This is the floor of a spraying quadcopter's centre frame: it ties four arms, four legs and the electronics together, in sun and pesticide mist, and 200 are needed a year. Measured from its centre, with the nose toward +y, it meets eight arm clamps on the 45 degree diagonals at radii of 94 and 137 mm (each with a 3 mm dowel in the middle and M4 threads 21.5 mm to either side), leg sockets at (±122, ±66) with M4 threads 7 mm to either side in x, M3 canopy brackets at (±40, ±123.5), M3 board standoffs at (±51, ±20), M12 cable glands at (±31, −100), and 12 mm grommets at (0, −112), (120, 12) and (−120, −18, 0 and 18). A canopy seals on its edge along a line through (56, 131), (86, 123) and (142, 67), mirrored to all quarters, and each arm pulls on it with 1.4 kN in its plane.

The load lies in the plane of the plate, so a flat sheet does the work without ribs or folds. I choose 6061-T6, 2.5 mm thick. If the two dowels of an arm took the whole 1.4 kN, they would bear on it with 1,400 / (2 × 3 × 2.5) = 93 MPa, which the alloy stands easily; the clamp screws add friction.

The outline follows the canopy's line and stands 1.5 mm outside it, so that the seal has a full seat. Dowel holes are 3.1 mm, a slip fit that sets the clamps' places, while the M4 and M3 holes are plain clearance, 4.5 and 3.4 mm. The glands get 12.2 mm.

Outline and holes are routed from sheet in one set-up, which keeps the four arm patterns true to each other and needs no tool of its own for 200 a year. Tumbling takes the edges off, and anodising guards against the spray.

The part in build123d (millimetres):

```python
"""Lower plate."""

import math
from build123d import *

ARM_ANGLES = (45, 135, 225, 315)
CLEAR = {3: 3.4, 4: 4.5}
CLAMP_RS = (94, 137)
CLAMP_SCREW_Y = 21.5
PLATE_SCREW_Y = 14.5
DOWEL_PLATE_HOLE = 3.1
PLATE_T, PLATE_LIP = 2.5, 1.5
GLAND_D = 12
GLANDS = [(-31, -100), (31, -100)]
GROMMET_D = 12
GROMMETS = [(0, -112), (120, 12), (-120, -18), (-120, 0), (-120, 18)]
RIM = [(56, 131), (86, 123), (142, 67)]  # one quarter
RIM_R = 9
RIM_SEAL_W = 4
BRACKET, BRACKET_STEP = (16, 10, 15), 8
CANOPY_SCREW_X = 48
BRACKET_Y = RIM[0][1] - RIM_SEAL_W + PLATE_LIP - BRACKET[1] / 2
LEG_X = 122
LEG_Y = 66
LEG_SCREW_XS = (-7, 7)
PDB_SCREWS = [(x, y) for x in (-51, 51) for y in (-20, 20)]


def polar(r, angle):
    return r * math.cos(math.radians(angle)), r * math.sin(math.radians(angle))


def both_halves(half):
    return half + [(-x, y) for x, y in reversed(half) if x]


def four_quarters(quarter):
    return both_halves([(x, -y) for x, y in quarter] + quarter[::-1])


def grown(points, by):
    """The polygon's corners, anticlockwise, with every side moved out."""
    corners = [Vector(p) for p in points]
    if sum(a.cross(b).Z for a, b in zip(corners, corners[1:] + corners[:1])) < 0:
        corners.reverse()
    normals = [(b - a).normalized().cross(Vector(0, 0, 1)) for a, b in zip(corners, corners[1:] + corners[:1])]
    return [p + (n + m) * (by / (1 + n.dot(m))) for p, n, m in zip(corners, normals, normals[-1:] + normals[:-1])]


def outline(points, radius=0, grow=0, plane=Plane.XY):
    """A polygon, grown all round, with rounded corners."""
    with BuildSketch(plane) as sketch:
        Polygon(*grown(points, grow), align=None)
        if radius:
            fillet(sketch.vertices(), radius)
    return sketch.sketch


CLAMP_SCREWS, PLATE_SCREWS = ([tuple(Vector(r, s * y, 0).rotate(Axis.Z, a))[:2] for a in ARM_ANGLES for r in CLAMP_RS for s in (-1, 1)] for y in (CLAMP_SCREW_Y, PLATE_SCREW_Y))
CLAMP_DOWELS = [polar(r, a) for a in ARM_ANGLES for r in CLAMP_RS]
LEG_POSTS = [(s * LEG_X, t * LEG_Y) for s in (1, -1) for t in (-1, 1)]
LEG_SCREWS = [(x + step, y) for x, y in LEG_POSTS for step in LEG_SCREW_XS]
BRACKET_SCREWS = [(s * (CANOPY_SCREW_X - BRACKET_STEP), t * BRACKET_Y) for s in (1, -1) for t in (-1, 1)]

with BuildPart() as plate:
    extrude(outline(four_quarters(RIM), RIM_R + PLATE_LIP, PLATE_LIP), PLATE_T)
    with Locations(*CLAMP_SCREWS, *LEG_SCREWS):
        Hole(CLEAR[4] / 2)
    with Locations(*BRACKET_SCREWS, *PDB_SCREWS):
        Hole(CLEAR[3] / 2)
    with Locations(*CLAMP_DOWELS):
        Hole(DOWEL_PLATE_HOLE / 2)
    with Locations(*GLANDS):
        Hole((GLAND_D + 0.2) / 2)
    with Locations(*GROMMETS):
        Hole(GROMMET_D / 2)

result = plate.part
```
